The last gear of a small robot's wheel drive turns the wheel axle at 88 rpm, with 0.11 N m in steady running and 0.35 N m at the current limit. From the gear case's floor (z 0), its nylon driving pinion spans z 0.2 to 6.1 on an axis 18 mm away, with module 0.6, 13 teeth and a profile shift of +0.3; above z 6.1 that pinion's own larger wheel comes within 3.5 mm of the axle's centre. The steel axle has a knurled collar 5 mm in diameter. The case is greased and closed, each robot has two drives, and 120,000 gears are needed a year.

A centre distance of 18 mm with 13 teeth of module 0.6 leaves 47 teeth here, with a shift of −0.3 to balance the pinion's. Acetal runs well against nylon and moulds to size without cutting.

At 0.35 N m the tooth force is 0.35 / 0.0141 = 25 N. Over a 5 mm face, with a form factor of about 0.38, the root stress is 25 / (5 x 0.6 x 0.38) = 22 MPa, which acetal carries. The face spans z 0.6 to 5.6, clear of the floor and of the larger wheel above.

Solid, the disc would shrink unevenly. I core it from one side to a 2 mm web, with a rim 1.5 mm thick under the teeth and a hub of 9.5 mm. The bore is 4.92 mm, so the knurl bites as the gear is pressed on; a 0.4 mm chamfer at one end starts the collar straight.

The part in CadQuery (millimetres):

```python
"""Output gear. Here z 0 is the outside of the gear case, 1.8 below its floor."""

import math
import cadquery as cq

LEAD = 0.4  # chamfer at the mouth of a seat or bore
AXLE_COLLAR = 5
STAGE_WHEEL = (0.6, 47, -0.3)
BACKLASH = 0.04  # taken off each tooth


def polar(r, angle):
    return r * math.cos(math.radians(angle)), r * math.sin(math.radians(angle))


def tip_radius(gear):
    return gear[0] * (gear[1] / 2 + 1 + gear[2])


def root_radius(gear):
    return gear[0] * (gear[1] / 2 - 1.25 + gear[2])


def teeth(gear, z):
    """A 20 degree involute outline with one tooth on +x."""
    module, count, shift = gear
    pressure = math.radians(20)
    base, root, tip = module * count / 2 * math.cos(pressure), root_radius(gear), tip_radius(gear)
    middle = (base + tip) / 2

    def half(r):
        roll = math.acos(base / r)
        thick = math.pi / 2 + 2 * shift * math.tan(pressure) - BACKLASH / module
        return math.degrees(thick / count + math.tan(pressure) - pressure - math.tan(roll) + roll)

    outline = cq.Workplane("XY", origin=(0, 0, z)).moveTo(*polar(root, -half(base)))
    for k in range(count):
        at = k * 360 / count
        if k:
            outline = outline.lineTo(*polar(root, at - half(base)))
        outline = (
            outline.lineTo(*polar(base, at - half(base)))
            .threePointArc(polar(middle, at - half(middle)), polar(tip, at - half(tip)))
            .lineTo(*polar(tip, at + half(tip)))
            .threePointArc(polar(middle, at + half(middle)), polar(base, at + half(base)))
            .lineTo(*polar(root, at + half(base)))
        )
    return outline.close()


def wheel_blank(gear, z0, z1, hub, bore, web=1.6):
    """A spur wheel, cored from its upper face between hub and rim."""
    core = (
        cq.Workplane("XY", origin=(0, 0, z0 + web))
        .circle(root_radius(gear) - 1.5)
        .circle(hub / 2)
        .extrude(z1 - z0 - web)
    )
    return teeth(gear, z0).circle(bore / 2).extrude(z1 - z0).cut(core)


result = (
    wheel_blank(STAGE_WHEEL, 2.4, 7.4, 9.5, AXLE_COLLAR - 0.08, 2)
    .faces("<Z")
    .edges(cq.selectors.NearestToPointSelector((0, 0, 2.4)))
    .chamfer(LEAD)
)
```
